Water leaves a cannon's tilting joint sideways and must turn 90° into the nozzle. Datum: centre of the joint's face; x away from the joint, y along the nozzle.

- Joint: nose 79.85 mm wide and 8 mm long with a 75 x 3 O-ring, on a 132 mm flange. Four M6 screws come through it on a 118 mm circle, at ±60° and ±120° from the nozzle's direction.
- Nozzle pipe: aluminium 6061, 88 mm outside, with a pilot 79.85 mm wide and 4 mm long. Its axis is at x 68, its shoulder at y 72. This joint is never undone.
- Passage: 65 mm at least, for 39 L/s.
- Up to 9.5 bar, and 1,600 N of jet recoil back along the nozzle.
- Wet, outdoors.
- 100 a year.

The nozzle's axis is only 68 mm from the joint. With 12 mm of straight pipe from the joint's face, flange included, the bend's radius is 56 mm on an 88 mm pipe. The usual bought pipe bends don't turn that tightly, so I cast it in sand on a core. A356 also welds to the 6061 nozzle pipe. The bend lies in the parting plane, with 1° of draft on the flange.

The passage is 74 mm with 7 mm walls. Recoil bends the neck to about 3 MPa, so the screws matter more. Pressure on the 80 mm port pulls with 4.8 kN, or 1.2 kN a screw. The recoil's 1,600 × 68 = 109 N m adds up to 0.9 kN, making 2.1 kN on the worst. The M6 threads run through the 10 mm flange, 1.7 diameters, and need sealant against weather, not water pressure.

Machining is short: both ends are faced and bored to 80 mm, 9 mm deep for the O-ring's nose and 5 mm for the pilot. A 92 mm collar gives the weld some metal.

The part in CadQuery (millimetres):

```python
"""Outlet elbow."""

from math import cos, radians, sin, tan
import cadquery as cq

PIPE_D = 88
CORE_D = 74
PORT_D = 80
PORT_DEEP = 9
FLANGE_D, FLANGE_T, FLANGE_PCD, FLANGE_HOLES = 132, 10, 118, (60, 120, 240, 300)
DRAFT = tan(radians(1))
ELBOW_R, ELBOW_END = 56, 72
NECK = FLANGE_T + 2  # straight run from a flange's face, the flange included


def polar(r, angle):
    return r * cos(radians(angle)), r * sin(radians(angle))


def pipe(d):
    r = d / 2
    neck = cq.Workplane("YZ").circle(r).extrude(NECK)
    bend = cq.Workplane("YZ", origin=(NECK, 0, 0)).circle(r).revolve(90, (ELBOW_R, 0), (ELBOW_R, 1))
    end = cq.Workplane("XZ", origin=(NECK + ELBOW_R, ELBOW_END, 0)).circle(r).extrude(ELBOW_END - ELBOW_R)
    return neck.union(bend).union(end)


def cast_flange(d, t):
    """A flange from x = 0 to t; its back has draft from the parting."""
    r = d / 2
    wedge = (
        cq.Workplane("XZ")
        .polyline([(-t, -1.01 * r), (t, -1.01 * r), (t + DRAFT * r, 0), (t, 1.01 * r), (-t, 1.01 * r)])
        .close()
        .extrude(d, both=True)
    )
    return cq.Workplane("YZ").circle(r).extrude(2 * t).intersect(wedge)


def blend(d, t):
    """The fillet between a pipe and the back of its flange."""
    r = d / 2
    return (
        cq.Workplane("XY")
        .moveTo(t - 0.4, 0)
        .lineTo(t - 0.4, r + 6.4)
        .threePointArc((t + 2.4, r + 1.6), (t + 8, r - 1.2))
        .lineTo(t + 8, 0)
        .close()
        .revolve(360, (0, 0), (1, 0))
        .rotate((0, 0, 0), (1, 0, 0), -50)
    )


def port(deep=PORT_DEEP):
    r = PORT_D / 2
    return (
        cq.Workplane("XY")
        .polyline([(0, 0), (0, r + 0.8), (0.8, r), (deep, r), (deep, 0)])
        .close()
        .revolve(360, (0, 0), (1, 0))
    )


def flange_holes(pcd, angles, d, deep):
    return cq.Workplane("YZ").pushPoints([polar(pcd / 2, a) for a in angles]).circle(d / 2).extrude(deep)


def at_end(body):
    """Looks into the pipe from its far end."""
    return body.rotate((0, 0, 0), (0, 0, 1), -90).translate((NECK + ELBOW_R, ELBOW_END, 0))


result = (
    pipe(PIPE_D)
    .union(cast_flange(FLANGE_D, FLANGE_T))
    .union(at_end(cast_flange(PIPE_D + 4, 3)))
    .union(blend(PIPE_D, FLANGE_T))
    .cut(pipe(CORE_D))
    .cut(port())
    .cut(at_end(port(5)))
    .cut(flange_holes(FLANGE_PCD, FLANGE_HOLES, 6, 14))
)
```
